A vehicle wheelchair lift must know when its platform is at floor height, unfolded, and stowed. A flat cam, turning with the foot of one lifting cylinder, tells it by pressing three plunger switches.

Bearings are anticlockwise from level, seen from the side away from the cylinder, and 0° points out of the vehicle; the cylinder rises from −33° to 88°.

| Switch | Bearing | Plunger tip at rest, from axis | Operates at cylinder angle |
|---|---|---|---|
| Floor | 0° | 30 mm | 66.3° |
| Stowed | 165° | 34.5 mm | 88.2° |
| Unfolded | 215° | 30 mm | 67.0° |

- Floor and unfolded switches stay pressed from there up to the stowed position.
- Plungers move 4 mm at most and can be set by 3 mm either way.
- The cam is clamped by an M6 screw on the axis and keyed by a 3 mm pin, 6.5 mm out on the cylinder's centre line.
- Indoors but damp; 2,000 a year.

Everything the switches need can be cut into one edge, so this is a laser-cut disc of 6 mm S235, tumbled and zinc plated, with a drilled key hole that fixes its angle. The disc also fits back to front, though, and the 37.5 mm lobe would then run into the floor switch, 7.5 mm past its plunger's rest position where only 4 mm of travel is there. So the laser also engraves the word OUT, 5 mm high and 0.2 mm deep, on the face away from the cylinder, where the screw's head leaves it in sight.

The base circle is 30 mm in radius, where two plungers rest. Each switch has its own lobe, 3 mm higher than its plunger's rest position, which stays inside the 4 mm of travel. Straight ramps lead up over 16°, of which about the last 10.5° lie above the plunger's rest position, and the lobes are placed so the set angle falls on the ramp, 7° before the top.

The floor and unfolded lobes hold their height for 18°, so both switches stay pressed until the lift is stowed. The stowed lobe needs only 4°, because the cylinder ends its stroke on the ramp, 7° before the top. That leaves the stowed switch nothing in reserve, so it must be set to operate just before the end of the stroke: 0.3 mm inward brings it forward by about 1°.

As the cylinder rises, the unfolded lobe passes the stowed switch. It reaches 33 mm and that plunger rests at 34.5 mm, so it goes by without touching. Only the stowed lobe, at 37.5 mm, presses it.

CAD program (CadQuery, mm):

```python
"""Position cam, drawn with the cylinder's centre line along +x; the face at y = -6 looks away from the cylinder."""

import math
import cadquery as cq

UPPER_PIN, LOWER_PIN = cq.Vector(0, 415), cq.Vector(100, 210)
ARM_L = 730
FLOOR_LEVEL = 52.5
STOWED = 79.85
TIMER_T, TIMER_R, TIMER_LIFT, TIMER_TRIP, TIMER_KEY, KEY_D = 6, 30, 3, 7, 6.5, 3  # the switches trip a third of the way up the ramps
UNFOLDED = 53.3
MARK_DEPTH, MARK_Z = 0.2, 15  # clear of the screw's head
MARK = ((-6.4, 0, 0.8, 5), (-3.6, 0, 0.8, 5), (-5, 2.1, 3.6, 0.8), (-5, -2.1, 3.6, 0.8),  # O: middle, width and height of each stroke
        (-1.4, 0, 0.8, 5), (1.4, 0, 0.8, 5), (0, -2.1, 3.6, 0.8),  # U
        (5, 0, 0.8, 5), (5, 2.1, 3.6, 0.8))  # T
SWITCHES = {"floor switch": (0, TIMER_R, FLOOR_LEVEL, 18), "stow switch": (165, 34.5, STOWED, 4), "unfold switch": (215, TIMER_R, UNFOLDED, 18)}  # bearing, radius, arm angle, dwell


def polar(r, angle):
    return cq.Vector(r * math.cos(math.radians(angle)), r * math.sin(math.radians(angle)))


def heading(v):
    return math.degrees(math.atan2(v.y, v.x))


def diagonal(angle):
    """From the lower base pin to the upper outer pin: the cylinder."""
    return UPPER_PIN + polar(ARM_L, angle) - LOWER_PIN


part = cq.Workplane("XZ").circle(TIMER_R).extrude(TIMER_T)
for bearing, radius, angle, dwell in SWITCHES.values():  # one lobe for each switch; the unfold switch's lobe passes under the stow switch
    lead, top = bearing - heading(diagonal(angle)) - TIMER_TRIP, radius + TIMER_LIFT
    lobe = (
        cq.Workplane("XZ")
        .polyline([polar(top, lead), polar(radius - 1, lead + 16), (0, 0), polar(radius - 1, lead - dwell - 8), polar(top, lead - dwell)])
        .threePointArc(polar(top, lead - dwell / 2), polar(top, lead))
        .close()
        .extrude(TIMER_T)
    )
    part = part.union(lobe)

holes = cq.Workplane("XZ").circle(6.4 / 2).moveTo(TIMER_KEY, 0).circle(KEY_D / 2).extrude(TIMER_T)

for x, z, width, height in MARK:  # the disc also fits back to front, so its outer face is marked
    part = part.cut(cq.Workplane("XZ", origin=(x, MARK_DEPTH - TIMER_T, MARK_Z + z)).rect(width, height).extrude(MARK_DEPTH))

result = part.cut(holes)
```
